Design the cover for a motor's terminal box. An installer removes it once to connect the supply; after that it keeps fingers away from terminals at up to 90 V DC.

- The box's rim is flat, 52 x 70 mm outside with 5 mm corner radii. Its opening is 46 x 64 mm, less two solid corners.
- Those corners have M4 threads, 8.5 mm deep, at (-20.5, -29.5) and (20.5, 29.5) mm from the rim's centre.
- A rubber gasket of the rim's outline lies between, 1 mm thick and about 0.85 mm when tightened.
- The terminal strip's top is 22 mm below the rim. A hand pushing on the middle with 50 N must neither open the box nor come near the strip.
- No edge may stand out more than 0.5 mm beyond the box.
- Surroundings: indoors, dry, up to 40 °C.
- Quantity: 3,000 a year.

With 22 mm of free depth over the terminals and a flat rim to sit on, the cover can be a plain plate. I cut it by laser from 1.2 mm DC01 steel. There is nothing to bend, and 3,000 a year need no tool of their own. Paint protects the steel from rust.

To check the thickness, I take only a strip 46 mm wide across the 46 mm opening. Under 50 N in the middle it dips 50 x 46³ / (48 x 205,000 x 6.6) = 0.07 mm, which is nothing against 22 mm.

The outline is that of the box, 52 x 70 mm with 5 mm corners, so it covers the gasket and can stand out only by the screws' play. Two 4.5 mm holes match the threads on the diagonal and give the M4 screws 0.25 mm of play all round. The lid also fits after a half turn.

The part in build123d (millimetres):

```python
"""Box lid."""

from build123d import *

UNC, PIPE = 9.525, 13.157  # 3/8-16 and R1/4
CLEAR = {3: 3.4, 4: 4.5, 6: 6.6, UNC: 10.5, PIPE: 13.5}
LID_T = 1.2
LID_R = 5
LID_INSET = 5.5
BOX = (52, 70)
CUT = Mode.SUBTRACT


def lid_screws(size):
    return [(s * (size[0] / 2 - LID_INSET), s * (size[1] / 2 - LID_INSET)) for s in (-1, 1)]


def port_window(size, wall):
    """The opening under a lid, with a boss left in two corners."""
    with BuildSketch() as window:
        Rectangle(size[0] - 2 * wall, size[1] - 2 * wall)
        with Locations(*[(s * size[0] / 2, s * size[1] / 2) for s in (-1, 1)]):
            Rectangle(4 * LID_INSET, 4 * LID_INSET, mode=CUT)
        fillet(window.vertices(), 2.5)
    return window.sketch


size = BOX
thickness = LID_T
rim = None

with BuildPart() as lid:
    with BuildSketch():
        RectangleRounded(*size, LID_R)
        with Locations(*lid_screws(size)):
            Circle(CLEAR[4] / 2, mode=CUT)
        if rim:
            add(port_window(size, rim), mode=CUT)
    extrude(amount=thickness)

result = lid.part
```
